- Carries three live cable tabs, one for each phase at 400 V, across the front of a transformer.
- Datum: the board's centre, on its front face.
- Tabs: copper, 30 mm wide and 4.76 mm thick, upright, at x = -150, 0 and 150. Each is drawn on by an M10 stud through the board.
- Supports: two earthed steel brackets, 26 mm wide, at x = ±213. Their front faces are 8 mm behind datum; one M6 screw each.
- Live bars cross the studs 25.5 mm behind datum. They rest on washers and nuts, 9.5 mm high in all, that bear on this part's back.
- Cable bolts sit 39 mm above the studs. Tightening them tries to turn the tabs.
- A cable may be pulled forward with 150 N.
- Keep at least 5.5 mm between live and other metal.
- Warm air from the coils rises past it. 600 a year.

The brackets leave 8 mm for the board's ends, but 8 mm is too limp for the 426 mm between the screws. Bending stiffness goes with the cube of thickness, so I make the middle 16 mm thick, which also brings the nuts up to the live bars, and rebate 30 mm at each end from the back. The 150 N pull then bows the middle by about 1.5 mm; at 8 mm it would be eight times that. At the centre hole the stress is 16,000 / 613 = 26 MPa.

Each tab lies in a seat 30.4 mm wide and 1.5 mm deep, cut across the full 28 mm height. Its sides stop the tab from turning under the spanner, which a single stud can't. From an outer tab to its bracket there are 35 mm of board.

G10 epoxy-glass is strong and insulates well. The board is sawn from strip, 456 mm long, then milled in two set-ups: seats and holes from the front, rebates from the back.

CAD program (build123d, mm):

```python
"""Terminal board. The origin is the centre of its back, and z runs toward the front: the brief's datum is at z = 16."""

from build123d import *

M6_HOLE = 6.6
M10_BORE = 10.5
BAR_W = 30
BOARD_L = 456
BOARD_H = 28
BOARD_T, BOARD_END_T, REBATE_L = 16, 8, 30  # thick between its brackets
SEAT_W, SEAT_DEPTH = BAR_W + 0.4, 1.5
TAB_PITCH = 150
TABS = (-TAB_PITCH, 0, TAB_PITCH)
BRACKET_X = 213

with BuildPart() as board:
    Box(BOARD_L, BOARD_H, BOARD_T, align=(Align.CENTER, Align.CENTER, Align.MIN))
    with Locations(*[(x, 0, BOARD_T) for x in TABS]):
        Box(SEAT_W, BOARD_H, 2 * SEAT_DEPTH, mode=Mode.SUBTRACT)  # seats keep the tabs from turning
        Hole(M10_BORE / 2)
    with Locations((-BOARD_L / 2, 0), (BOARD_L / 2, 0)):
        Box(2 * REBATE_L, BOARD_H, 2 * (BOARD_T - BOARD_END_T), mode=Mode.SUBTRACT)
    with Locations((-BRACKET_X, 0, BOARD_T), (BRACKET_X, 0, BOARD_T)):
        Hole(M6_HOLE / 2)

result = board.part
```
